A 43 kg underwater frame is lifted by a folding, triangular handle. Two equal arms form its upper sides, and this is one of them. Positions are measured from the middle of the handle's pivot line, across and up.

- Lower end: welded to an upright leg of 25 mm square section, whose axis ends 240.4 mm across and 45 mm up. The leg's end is cut at 18.5° to suit the arm. The leg is hollow and open at its foot, so water runs in and out of the handle there.
- Upper end: welded to the other arm on the centre line, with the axes meeting 364 mm up.
- A 12 mm rope loop passes round the peak and must not be cut.
- Crane snatch: 1,500 N upward at the peak. Assume that the pivots resist no sideways thrust.
- When the handle lies folded, a hand may press on the peak with 250 N, square to the handle's plane.
- It lives in sea water. Twenty arms are needed a year.

The two end points fix the arm's axis: 37° from upright and 399.5 mm long. Matching the leg's 25 mm square section lets the mitred walls meet edge to edge, so I use 25 × 2 mm square tube in 316L, the low-carbon grade for welding.

Half the snatch, 750 N, acts 240.4 mm from the leg and gives 180 N m at the peak. With a section modulus of 1,228 mm³ that is 147 MPa, against a proof strength near 220 MPa. The folded handle is an easier case: 125 N × 399.5 mm gives 41 MPa.

Both ends are saw cuts. The lower one is mitred at 18.5°, half the bend, to mirror the leg. The upper one is at 53°, which puts the cut on the centre line, so two arms of the same shape close the triangle. The tube's 3 mm outer corners spare the rope, and there are no holes to drill.

CAD program (FreeCAD, mm):

```python
"""Arm of the lifting handle.

The origin is where the arm's axis meets the leg's, not the middle of the pivot line.
X runs up the arm to the peak; +Y is the short side, which faces into the triangle.
"""

import FreeCAD as App
import Part
from FreeCAD import Vector
from math import radians, sin, sqrt, tan

POST_PITCH = 340
POST_R = POST_PITCH / sqrt(2)
BAIL_TUBE = 25
BAIL_WALL, BAIL_CORNER = 2, 3
BAIL_ANGLE = 37
BAIL_ARM_L = POST_R / sin(radians(BAIL_ANGLE))
start = 0
end = BAIL_ARM_L
start_mitre = BAIL_ANGLE / 2
end_mitre = 90 - BAIL_ANGLE


def rounded_bar(width, corner):
    bar = Part.makeBox(end - start + 4 * BAIL_TUBE, width, width,
                       Vector(start - 2 * BAIL_TUBE, -width / 2, -width / 2))
    return bar.makeFillet(corner, [e for e in bar.Edges if e.BoundBox.XLength > BAIL_TUBE])


a, b = (BAIL_TUBE * tan(radians(mitre)) for mitre in (start_mitre, end_mitre))
tube = rounded_bar(BAIL_TUBE, BAIL_CORNER).cut(
    rounded_bar(BAIL_TUBE - 2 * BAIL_WALL, BAIL_CORNER - BAIL_WALL))
profile = Part.makePolygon([
    Vector(start - a, -BAIL_TUBE, -BAIL_TUBE),
    Vector(end + b, -BAIL_TUBE, -BAIL_TUBE),
    Vector(end - b, BAIL_TUBE, -BAIL_TUBE),
    Vector(start + a, BAIL_TUBE, -BAIL_TUBE),
    Vector(start - a, -BAIL_TUBE, -BAIL_TUBE),
])
tube = tube.common(Part.Face(profile).extrude(Vector(0, 0, 2 * BAIL_TUBE)))

result = tube
Part.show(result)
```
